Under the electronics housing of a spraying drone is a 92 by 44 mm opening that needs a removable cover. Take the opening's centre as datum, x along its length.

The housing has pilot holes for 2.9 mm tapping screws at (±50, ±28). Round the opening lies a foam gasket, 100 by 52 mm outside and 1.5 mm thick, in a recess 1 mm deep.

Three rubber grommets clip into the cover, at (−36, ±10) for the battery leads and at (36, 0) for the pump's. Each needs a 12 mm hole in a panel 1.5 mm thick. The housing steps down at x = 65, and the leg fittings begin at y = ±71.

The cover carries only the pull of the leads, but it faces spray and rinsing water from below. Yearly need: 3,000.

The grommets settle the thickness at 1.5 mm. In 5052-H32 aluminium that is stiff enough to press the foam down from four corner screws, and the anodised sheet stands up to spray.

The plate is 112 by 68 mm. Its 6 mm corner radii are centred on the screw holes, which leaves 4.3 mm of metal round each 3.4 mm hole. At x = 56 it ends 9 mm short of the step. Drawn down flat on the housing, it squeezes the gasket from 1.5 to 1 mm, so the recess sets the squeeze and not the screwdriver.

It has no bends or threads. Laser cutting makes the outline and all seven holes in one pass, and at 3,000 a year that saves a press tool.

The part in FreeCAD (millimetres):

```python
"""Belly cover."""

import FreeCAD as App
import Part
from FreeCAD import Vector

CORNERS = ((1, 1), (-1, 1), (-1, -1), (1, -1))
CLEAR = {3: 3.4, 4: 4.5, 5: 5.5}
BELLY = (112, 68)
BELLY_SCREWS = [(50 * x, 28 * y) for x, y in CORNERS]
SHEET_T = 1.5
BATTERY_PADS = [(-36, 10), (-36, -10)]
PUMP_WAY = (36, 0)
GROMMET_HOLE = 12


def belly_cover(thickness):
    length, width = BELLY
    sheet = Part.makeBox(length, width, thickness, Vector(-length / 2, -width / 2, 0))
    corners = [e for e in sheet.Edges if e.BoundBox.ZLength > thickness / 2]
    sheet = sheet.makeFillet(6, corners)

    holes = [
        Part.makeCylinder(CLEAR[3] / 2, thickness + 2, Vector(x, y, -1))
        for x, y in BELLY_SCREWS
    ]
    holes += [
        Part.makeCylinder(GROMMET_HOLE / 2, thickness + 2, Vector(x, y, -1))
        for x, y in [*BATTERY_PADS, PUMP_WAY]
    ]
    return sheet.cut(holes)


result = belly_cover(SHEET_T)
Part.show(result)
```
